- Function: join the line contact of a 35 kV arrester to the top of its block stack.
- Datum: crossing of the horizontal contact axis X and the stack's axis Z, up.
- Below: a block 50 mm across, face at z = -58, pressed up with 2.2 kN.
- Round it: resin-filled glass tape, wound on at 50 mm diameter up to z = -30. The tape must hold the part down against that force.
- Line side: a copper pipe, its end face 28 mm across, bears at x = 9. An M16 pin comes out of it along X and has to find its way through blind.
- Far side: nut and washers, 20.6 mm high and 30 mm across, tightened to 30 Nm. A plug's tip stands at x = -26.3.
- Conductive rubber, 54 mm outside, is stretched over the part above the tape.
- Current: 16 kA for 0.2 s.
- 3,000 a year.

The part is a disc with a bolted lug on top, in one piece so that there is no extra joint. It is turned from 6061 bar, the lug's flats are milled, and it is tinned for the contact with copper.

The disc is 50 mm across and 28 mm high. Two grooves, 6 mm wide and 2.5 mm deep, let the tape lock in. One shoulder has 373 mm², so even alone it would see only 6 MPa.

The lug is 12 mm thick, from x = -3 to 9. That leaves 23.3 mm for the 20.6 mm of nut and washers. Its 17 mm hole is countersunk to 21 mm on the pipe's side to catch the pin. Beside the hole 210 mm² remains, or 76 A/mm² in a fault. The pipe still bears on 270 mm², at 35 MPa under about 9.4 kN of bolt pull.

A 36 mm ball end lets the rubber slide over it easily.

The model, in CadQuery:

```python
"""Top electrode."""

import cadquery as cq

LUG_D, LUG_SEAT, LUG_HOLE, LUG_MOUTH = 36, 30, 17, 21  # lug for M16, countersunk to catch the pin
PALM_X, PALM_DROP, PALM_R = (-3, 9), 20, 2  # set toward the pipe, to leave the nut room before the plug
ELECTRODE_H, GROOVE_AT, GROOVE_W, GROOVE_D, CHAMFER = 28, (5, 17), 6, 45, 0.5  # under the wrap
BLOCK_D = 50
STACK_TOP = -LUG_SEAT - ELECTRODE_H


def lug(d):
    """A ball-ended neck with the palm's two flats."""
    body = (
        cq.Workplane("XZ")
        .moveTo(0, -LUG_SEAT)
        .lineTo(d / 2, -LUG_SEAT)
        .lineTo(d / 2, 0)
        .tangentArcPoint((0, d / 2), relative=False)
        .close()
        .revolve(360, (0, 0, 0), (0, 1, 0))
    )
    flats = (
        cq.Workplane("XY")
        .pushPoints([(PALM_X[0] - d / 2, 0), (PALM_X[1] + d / 2, 0)])
        .box(d, 2 * d, 2 * PALM_DROP)
        .edges("|Y")
        .fillet(PALM_R)
    )
    return body.cut(flats)


def grooves(z):
    """The two rings in which the wrap grips an electrode, from height z up."""
    return (
        cq.Workplane("XZ")
        .pushPoints([(GROOVE_D / 2, z + at) for at in GROOVE_AT])
        .rect((BLOCK_D - GROOVE_D) / 2, GROOVE_W, centered=False)
        .revolve(360, (0, 0, 0), (0, 1, 0))
    )


plug = (
    cq.Workplane("XY", origin=(0, 0, STACK_TOP))
    .circle(BLOCK_D / 2)
    .extrude(ELECTRODE_H)
    .edges("%CIRCLE")
    .chamfer(CHAMFER)
    .cut(grooves(STACK_TOP))
    .union(lug(LUG_D))
    .copyWorkplane(cq.Workplane("YZ", origin=(PALM_X[1], 0, 0)))
    .pushPoints([(0, 0)])
    .cskHole(LUG_HOLE, LUG_MOUTH, 90)
)

result = plug
```
